- Two of these stand 50 mm apart and keep the slack of a water hose coiled between them while a robot's boom runs in and out.
- Measured from a 20 mm slotted rail's top and middle line: the coil's centre is 75 mm outboard and 111 mm up.
- Hose: 16 mm outside, 2.5 turns, 170 mm mean diameter at rest, closing to 105 mm.
- Each is held on the rail by a corner bracket, with an M5 bolt on the rail's middle line, 18 mm up.
- Round spacers, 8 mm thick and tapped M4, join the pair.
- A tyre's top runs 45 mm below the rail's top, under the coil.
- Load: about 3 N of hose and water, three times that in jolts.
- Rain and sun; 40 a year.

With under 10 N to carry, stiffness against rattling matters more than strength. I laser cut a 1.5 mm 5052 disc with its foot in one piece; tied to its twin by six spacers it makes a stiff drum.

The spacers also fence the hose in. At rest the coil is 170 + 16 = 186 mm across, and spacers on a 200 mm circle leave 192 mm inside, so the hose can open fully but not escape. The disc is 214 mm, which keeps nearly 5 mm of metal outside the screw holes. Its lowest point is 4 mm above the rail's top, well clear of the tyre.

The foot is 26 mm wide on the rail and flares into the disc, because the coil hangs 75 mm to one side. A single 5.5 mm hole takes the bracket's bolt. Both plates are the same piece. Tumbling rounds the edges that the hose rubs on.

The part in CadQuery (millimetres):

```python
"""Cage plate. A disc with a foot that stands on the rail.

x points outboard and y up; the rail's middle line is at x = 140, and its top at y = 365."""

import math
import cadquery as cq

DECK_Z = 345
RAIL = 20
RAIL_Y = 140
RAIL_TOP = DECK_Z + RAIL
GUSSET_HOLE = 18
CAGE_T = 1.5
CAGE_D = 214
CAGE_AT = (215, 476)
CAGE_PCD = 200
CAGE_SPACERS = 6


def ring_of(pcd, count=4, start=45):
    return [(pcd / 2 * math.cos(a), pcd / 2 * math.sin(a)) for a in (math.radians(start + k * 360 / count) for k in range(count))]


def around(size, middle=0):
    return middle - size / 2, middle + size / 2


CAGE_HOLES = [(CAGE_AT[0] + u, CAGE_AT[1] + v) for u, v in ring_of(CAGE_PCD, CAGE_SPACERS, 30)]

near, far = around(RAIL + 6, RAIL_Y)
foot = (
    cq.Workplane("XY")
    .polyline([(near, RAIL_TOP), (far, RAIL_TOP), (far + 25, RAIL_TOP + 25), (near, CAGE_AT[1])])
    .close()
    .extrude(CAGE_T)
)
holes = (
    cq.Workplane("XY")
    .pushPoints(CAGE_HOLES)
    .circle(4.5 / 2)
    .extrude(CAGE_T)
    .pushPoints([(RAIL_Y, RAIL_TOP + GUSSET_HOLE)])
    .circle(5.5 / 2)
    .extrude(CAGE_T)
)

result = (
    cq.Workplane("XY")
    .pushPoints([CAGE_AT])
    .circle(CAGE_D / 2)
    .extrude(CAGE_T)
    .union(foot)
    .cut(holes)
)
```
